This is the turning column of a robot that lifts 10 kg, carrying the shoulder above and the base drive below; heights count from the floor, other distances from the vertical axis. Its underside takes a reducer at 248 mm, with a 182 mm pilot and sixteen M8 screws on 204 mm, while a gear 140 mm across turns above it in grease and a motor adapter with a 60 mm spigot stands at 321 mm, 88.5 mm off the axis and 82 degrees round from forward, on the shoulder motor's side. The shoulder axis is 145 mm forward and 465 mm up, with a reducer face 30 mm to one side (170 mm pilot, sixteen M8 on 190) and a motor face 10 mm to the other (110 mm pilot, four M8 on 145); the drive there peaks at 1,650 N m, and 50 kN can strike a 30 mm stop pin, 137 mm forward, acting 18.5 mm below its mouth at 229 mm, with 1,500 needed a year. Under the shoulder, 60 mm to the reducer's side, a face 154 mm forward and 350 mm up carries a stop bar on two M10 screws and two 12 mm dowels, which the upper arm's striker can hit with 40 kN.

Drum, upright and shoulder form one A356 casting, heat-treated to T6, because both drives must stay aligned and the column's weight counts. Sand cores form the gear room and the hollow upright. The upright is 62 mm thick outside. Its rear half is a box with side walls of 6 and 8 mm, through which cables can pass; its front, which carries the shoulder and the stops, is solid, so the foundry must feed and chill it against shrinkage.

The two shoulder faces are 40 mm apart and joined by a 90 mm tunnel, so motor and reducer share one bored axis. The reducers' M8 threads are 18 mm deep, more than two diameters, to suit aluminium.

The stop pin sinks 60 mm into a lug 60 mm wide, which leaves 15 mm of metal on each side. The peak pressure at the mouth is 50,000 / (30 × 60) × (4 + 6 × 18.5 / 60) = 162 MPa. Sand-cast A356 yields at about 165 MPa in T6 and at about half that as cast, so the seat depends on the heat treatment. A shallower seat would raise the pressure quickly. The edge may bed in slightly, so it needs inspection after a full blow.

The model, in CadQuery:

```python
"""Turret."""

from math import cos, radians, sin, tan
import cadquery as cq

SHOULDER_X, SHOULDER_Z = 145, 465  # J2 from J1 and from the floor
DRAFT = 2
LEAD_IN = 0.5
PITCH = {3: 0.5, 4: 0.7, 6: 1, 8: 1.25, 10: 1.5}
ZERO_PIN = 6
X, Y, Z = cq.Vector(1, 0, 0), cq.Vector(0, 1, 0), cq.Vector(0, 0, 1)


def facing(origin, out, x=None):
    """A face through origin that looks along out."""
    return cq.Plane(origin, x or (Y if abs(cq.Vector(out).x) > 0.5 else X), out)


def level(z, out=Z):
    return facing((0, 0, z), out)


def side(x, z, toward=0):
    """A plane across the pitch axes, so far toward the upper arm's side."""
    return facing((x, -toward, z), -Y)


def shifted(plane, x, y, z):
    """The same plane, moved along its own axes."""
    return cq.Plane(plane.toWorldCoords((x, y, z)), plane.xDir, plane.zDir)


def polar(radius, angle):
    return radius * cos(radians(angle)), radius * sin(radians(angle))


def ring(diameter, count, start=0):
    return [polar(diameter / 2, start + 360 * k / count) for k in range(count)]


def corners(width, height, *radius):
    return [(i * width / 2, j * height / 2, *radius) for i, j in ((1, 1), (-1, 1), (-1, -1), (1, -1))]


def mirrored(points):
    """The same places, seen from the other side."""
    return [(x, -y, *r) for x, y, *r in points]


def outline(points):
    """A sketch through points (x, y), or (x, y, corner radius)."""
    if sum(a[0] * b[1] - a[1] * b[0] for a, b in zip(points, [*points[1:], points[0]])) < 0:
        points = points[::-1]
    sketch = cq.Sketch().polygon([p[:2] for p in [*points, points[0]]])
    for x, y, radius in (p for p in points if len(p) > 2):
        sketch = sketch.vertices(cq.NearestToPointSelector((x, y, 0))).fillet(radius).reset()
    return sketch


def turned(points, plane=cq.Plane.XY()):
    """Revolves the outline (radius, height) about the plane's normal."""
    profile = cq.Plane(plane.origin, plane.xDir, -plane.yDir)
    return cq.Workplane(profile).placeSketch(outline(points)).revolve(360, (0, 0, 0), (0, 1, 0))


def raised(points, plane, height, taper=0):
    solid = cq.Workplane("XY").placeSketch(outline(points)).extrude(height, taper=taper)
    return cq.Workplane(obj=solid.val().moved(plane.location))


def slab(points, plane, up, down, edge=0):
    """An outline drawn both ways from the parting, with draft and rounded edges. The plane lies across the pitch axes."""
    part = raised(points, plane, up, DRAFT).union(
        raised(mirrored(points), facing(plane.origin, -plane.zDir), down, DRAFT)
    )
    return part.faces("<Y or >Y").edges().fillet(edge) if edge else part


def lean(height):
    return abs(height) * tan(radians(DRAFT))


CENTRE = [(0, 0)]


def holes(face, at, d, depth, kind="drill", above=0):
    """Tools for like holes in one face. kind: drill, flat (a counterbore), ream, dowel (reamed blind),
    seat (a bore with a lead-in), tap or tap through. Metal that stands above the face is cleared too."""
    r = d / 2
    shape = [(r, above), (r, -depth), (0, -depth)]
    if kind == "seat":
        shape = [(r + LEAD_IN + above, above), (r, -LEAD_IN), *shape[1:]]
    if kind in ("tap", "dowel"):
        core = d - (PITCH[d] if kind == "tap" else 0.2)
        drilled = depth + (2.5 * PITCH[d] if kind == "tap" else 1)
        shape = [*shape[:2], (core / 2, -depth), (core / 2, -drilled), (0, -drilled)]
    tool = turned([(0, above), *shape]).val()
    return cq.Workplane(face).pushPoints(at).eachpoint(lambda loc: tool.moved(loc), True)


def seat(face, d, depth):
    return holes(face, CENTRE, d, depth, "seat")


def plug_hole(face, depth):
    """For a taper plug DIN 906 M10 x 1."""
    return holes(face, CENTRE, 10, depth, "tap through")


MOTOR_PILOT, MOTOR_PILOT_HEIGHT, MOTOR_CIRCLE = 110, 5, 145
J1_CASE, J1_SPIGOT, J1_SPIGOT_LENGTH, J1_CIRCLE = 222, 182, 8, 204
J2_CASE, J2_SPIGOT, J2_SPIGOT_LENGTH, J2_CIRCLE = 210, 170, 14, 190
MODULE = 1.5
PINION_TEETH = 27
GEAR_TEETH = 91
PIN_D = 30
PIN_SUNK = 60
PIN_GROOVE_AT = 38
BUFFER_D = 32
BUFFER_STUD = 15
J1_ZERO_X = -125
J1_SEAT_Z = 248
TURRET_DRUM = [(0, 240), (131, 240), (131, 264, 5), (119, 268), (118, 274, 2), (113, 275), (112, 318, 5), (0, 322)]
DRUM_UNDERSIDE = [(-140, 244.4), (0, 241), (140, 244.4), (140, 230), (-140, 230)]  # draft from the parting
TURRET_RIBS, RIB_WIDTH, RIB_REACH, RIB_Z = (-63, 63), 18, 128, (243, 284)
UPRIGHT = [(-104, 312), (18, 530, 70), (130, 555), (234, 425), (228, 368), (178, 262, 6), (-80, 262)]
UPRIGHT_NEAR, UPRIGHT_FAR, PAD_FACE = 42, 20, 44
UPRIGHT_ROOM = [(-87, 323, 4), (-10, 460, 8), (22, 460, 8), (30, 410, 20), (60, 375, 8), (60, 323, 4)]
UPRIGHT_WALL = 8
SHOULDER_RADIUS, SHOULDER_RIM, J2_SEAT, J2_MOTOR_FACE, J2_MOTOR_WELL = 114, 50, 30, -10, 178
J2_TUNNEL = 90
ZERO_LUG, J2_ZERO = [(-12, 104), (-3, 127, 4), (7, 127, 4), (16, 104)], (2, 120)
PEG_X, PEG_Z = 137, 229
PEG_LUG = [(114, PEG_Z), (162, PEG_Z), (194, 298), (114, 298)]
PEG_LUG_WIDTH = 60
UPRIGHT_PANEL, UPRIGHT_PANEL_DEPTH = [(124, 270, 4), (169, 270, 4), (191, 318, 4), (124, 298, 4)], 3
J1_MOTOR_ANGLE = 82
J1_MOTOR_AT = polar(MODULE * (PINION_TEETH + GEAR_TEETH) / 2, J1_MOTOR_ANGLE)
J1_PAD_Z = 321
J1_PAD_WIDTH = 128
J1_PAD_FACED = 112
ADAPTER_SPIGOT = 60
ADAPTER_SPIGOT_LENGTH = 5
ADAPTER_BOLTS = [polar(43, a) for a in (-10, 55, 125, 190)]
CABLE_WAY = 52
GEAR_ROOM = [(0, 236), (84, 236), (84, 278), (98, 284, 4), (98, 310, 4), (CABLE_WAY / 2, 310), (CABLE_WAY / 2, 326.5, 2), (19, 326.5), (13, 332), (0, 332)]
CABLE_HOOD = [(0, 318), (31, 318), (31, 331.3, 4), (0, 332.5)]  # closes the cable way behind the upright
PINION_ROOM, PINION_FLOOR = 54, 276
J1_SEAL_D, J1_SEAL_WIDTH, J1_SEAL_Z = 62, 7, 310
CABLE_PLATE_SIZE = (112, 55)
CABLE_WINDOW = (84, 40)
CABLE_PLATE_BOLTS = corners(100, 43)
CABLE_FACE = side(0, 358, PAD_FACE)
STRIKER_Z = 60  # J2's striker and buffers begin here, over the heads of the reducer's screws
STOP_BAR_BOLTS, STOP_BAR_DOWELS = [(-27, -8), (7, -8)], [(-10, -8), (24, -8)]
STOP_BAR_FACE = facing((154, -STRIKER_Z, 350), -Y, cq.Vector(cos(radians(17)), 0, sin(radians(17))))
STOP_PAD_SIZE, STOP_PAD_FACE = (78, 31), shifted(STOP_BAR_FACE, 0, -10, 0)
REAR_BUFFER_FACE = facing((19, -76, 460), Z)
BUFFER_BACKING = [(-1, 462, 2), (-1, 432, 6), (57, 391, 2), (38, 440, 30), (38, 462)]
BACKING_SIDE = [(-UPRIGHT_NEAR, 380), (-94, 435, 10), (-94, 470), (-UPRIGHT_NEAR, 470)]
GLAND_TILT = 29
MOTOR_GLAND_FACE = facing((-62, -2, 387), (-cos(radians(GLAND_TILT)), 0, sin(radians(GLAND_TILT))))
J1_PAD_END = 146
J2_TIE_FACE = facing((J1_MOTOR_AT[0], J1_PAD_END, 295), Y)
TURRET_HOLES = {
    "J1 case recess": holes(level(J1_SEAT_Z - 4, -Z), CENTRE, J1_CASE + 2, 4, "flat", 6),
    "J1 pilot": seat(level(J1_SEAT_Z, -Z), J1_SPIGOT, J1_SPIGOT_LENGTH + 1),
    "J1 case screws": holes(level(J1_SEAT_Z, -Z), ring(J1_CIRCLE, 16), 8, 18, "tap"),
    "tube seal seat": seat(level(J1_SEAL_Z, -Z), J1_SEAL_D, J1_SEAL_WIDTH),
    "stop pin seat": seat(facing((PEG_X, 0, PEG_Z), -Z), PIN_D, PIN_SUNK),
    "stop pin screw": holes(facing((PEG_X, PEG_LUG_WIDTH / 2, PEG_Z + PIN_GROOVE_AT), Y), CENTRE, 6, (PEG_LUG_WIDTH - PIN_D) / 2 + 1, "tap through"),
    "J1 zero hole": holes(level(TURRET_DRUM[0][1], -Z), [(J1_ZERO_X, 0)], ZERO_PIN, 28, "ream"),
    "J2 zero hole": holes(side(SHOULDER_X, SHOULDER_Z, 16), [J2_ZERO], ZERO_PIN, 24, "ream"),
    "adapter pilot": seat(facing((*J1_MOTOR_AT, J1_PAD_Z), Z), ADAPTER_SPIGOT, ADAPTER_SPIGOT_LENGTH + 1),
    "adapter screws": holes(facing((*J1_MOTOR_AT, J1_PAD_Z), Z), ADAPTER_BOLTS, 6, 13, "tap"),
    "tooling holes": holes(level(268), [polar(125, a) for a in (35, 135, 155)], 5, 27, above=1),
    "J2 case recess": holes(side(SHOULDER_X, SHOULDER_Z, SHOULDER_RIM), CENTRE, J2_CASE + 3, SHOULDER_RIM - J2_SEAT, "flat"),
    "J2 pilot": seat(side(SHOULDER_X, SHOULDER_Z, J2_SEAT), J2_SPIGOT, J2_SPIGOT_LENGTH + 2),
    "J2 case screws": holes(side(SHOULDER_X, SHOULDER_Z, J2_SEAT), ring(J2_CIRCLE, 16), 8, 18, "tap"),
    "J2 motor well": holes(facing((SHOULDER_X, UPRIGHT_FAR, SHOULDER_Z), Y), CENTRE, J2_MOTOR_WELL, UPRIGHT_FAR + J2_MOTOR_FACE, "flat"),
    "J2 motor pilot": seat(facing((SHOULDER_X, -J2_MOTOR_FACE, SHOULDER_Z), Y), MOTOR_PILOT, MOTOR_PILOT_HEIGHT + 1),
    "J2 motor screws": holes(facing((SHOULDER_X, -J2_MOTOR_FACE, SHOULDER_Z), Y), ring(MOTOR_CIRCLE, 4, 45), 8, 16, "tap"),
    "J2 grease outlet": plug_hole(facing((SHOULDER_X, -J2_MOTOR_FACE, SHOULDER_Z + 77), Y), 24),
    "cable plate screws": holes(CABLE_FACE, CABLE_PLATE_BOLTS, 4, 8, "tap"),
    "stop bar screws": holes(STOP_BAR_FACE, STOP_BAR_BOLTS, 10, 27, "tap"),
    "stop bar dowels": holes(STOP_BAR_FACE, STOP_BAR_DOWELS, 12, 24, "dowel"),
    "buffer seat": holes(shifted(REAR_BUFFER_FACE, 0, 0, 2), CENTRE, BUFFER_D + 2, 2, "flat"),
    "buffer stud": holes(REAR_BUFFER_FACE, CENTRE, 8, BUFFER_STUD + 1, "tap"),
    "grease spot face": holes(side(14, 296, 112), CENTRE, 14, 2, "flat", 2),
    "grease plug": plug_hole(side(14, 296, 110), 15),
    "tie mount screw": holes(J2_TIE_FACE, CENTRE, 3, 7, "tap"),
    "gland spot face": holes(MOTOR_GLAND_FACE, CENTRE, 34, 1, "flat", 2),
    "motor gland": holes(shifted(MOTOR_GLAND_FACE, 0, 0, -1), CENTRE, 25, 11, "tap through"),
}


def peg_lug():
    """The stop pin's lug, drawn both ways from the parting; its far half keeps a sharp inner corner."""
    points, half = [*((x, z - 1) for x, z in PEG_LUG[:2]), *PEG_LUG[1:]], PEG_LUG_WIDTH / 2
    parting = cq.Wire.makePolygon([cq.Vector(x, 0, z) for x, z in points], close=True)
    end = parting.offset2D(-lean(half), "intersection")[0].moved(cq.Location(cq.Vector(0, half, 0)))
    far = cq.Workplane(obj=cq.Solid.makeLoft([parting, end], True))
    return raised(points, side(0, 0), half, DRAFT).union(far)


def turret_body():
    shoulder, (mx, my), w = side(SHOULDER_X, SHOULDER_Z), J1_MOTOR_AT, J1_PAD_WIDTH / 2
    part = (
        turned(TURRET_DRUM)
        .union(turned(CABLE_HOOD))
        .cut(cq.Workplane("YZ").polyline(DRUM_UNDERSIDE).close().extrude(140, both=True))
        .union(slab(UPRIGHT, side(0, 0), UPRIGHT_NEAR, UPRIGHT_FAR, 4))
        .cut(raised(mirrored(UPRIGHT_PANEL), facing((0, -UPRIGHT_NEAR, 0), Y), UPRIGHT_PANEL_DEPTH, 30))
    )
    part = part.union(turned([(0, -UPRIGHT_FAR), (SHOULDER_RADIUS - 12, -UPRIGHT_FAR, 3), (SHOULDER_RADIUS, 0),
                              (SHOULDER_RADIUS - lean(SHOULDER_RIM), SHOULDER_RIM, 3), (0, SHOULDER_RIM)], shoulder))
    part = part.union(slab(ZERO_LUG, shoulder, 16, 8, 2))
    part = part.union(peg_lug())
    for x in TURRET_RIBS:
        rib = corners(RIB_WIDTH + 3, RIB_Z[1] - RIB_Z[0], 5)
        part = part.union(slab(rib, side(x, sum(RIB_Z) / 2 + 1.5, RIB_REACH - 50), 50, 5, 2.5))
    pad = [(mx - w - 5, 262, 20), (mx + w + 5, 262, 20), (mx + w + 5, J1_PAD_Z + 5, 6), (mx - w - 5, J1_PAD_Z + 5, 6)]
    part = part.union(raised(mirrored(pad), facing((0, 0, 0), Y), J1_PAD_END, 1.2))
    backing = raised(BUFFER_BACKING, side(0, 0, UPRIGHT_NEAR), 60, 1.2)
    part = part.union(backing.intersect(cq.Workplane("YZ").placeSketch(outline(BACKING_SIDE)).extrude(100, both=True)))
    part = part.union(raised(corners(CABLE_PLATE_SIZE[0] + 2, CABLE_PLATE_SIZE[1] + 2, 4), shifted(CABLE_FACE, 0, 0, -3), 3, DRAFT))
    stop_height = STRIKER_Z - UPRIGHT_NEAR
    return part.union(raised(corners(*STOP_PAD_SIZE, 3), shifted(STOP_PAD_FACE, 0, 0, -stop_height), stop_height, DRAFT))


def turret_room():
    return (
        turned(GEAR_ROOM)
        .cut(cq.Workplane("XY", origin=(*J1_MOTOR_AT, 300)).pushPoints(ADAPTER_BOLTS).circle(8).extrude(12))
        .union(cq.Workplane("XY", origin=(*J1_MOTOR_AT, PINION_FLOOR)).circle(PINION_ROOM / 2).extrude(J1_PAD_Z + 6 - PINION_FLOOR))
        .union(raised(UPRIGHT_ROOM, side(0, 0, UPRIGHT_WALL - UPRIGHT_FAR - 2), UPRIGHT_NEAR + UPRIGHT_FAR - 2 * UPRIGHT_WALL + 2))
        .union(raised(corners(*CABLE_WINDOW, 8), shifted(CABLE_FACE, 0, 0, 4 - 18), 18))
    )


(mx, my), r = J1_MOTOR_AT, J1_PAD_FACED / 2
part = (
    turret_body()
    .cut(turret_room())
    .cut(cq.Workplane(side(SHOULDER_X, SHOULDER_Z, -UPRIGHT_FAR)).circle(J2_TUNNEL / 2).extrude(UPRIGHT_FAR + SHOULDER_RIM))
    .cut(cq.Workplane("XY", origin=(mx, my + r, J1_PAD_Z)).slot2D(4 * r, 2 * r, 90).extrude(8))
    .cut(cq.Workplane("XY", origin=(PEG_X + 3, 0, PEG_Z)).rect(60, PEG_LUG_WIDTH + 4).extrude(-5))
)
for tools in TURRET_HOLES.values():
    part = part.cut(tools)

result = part
```
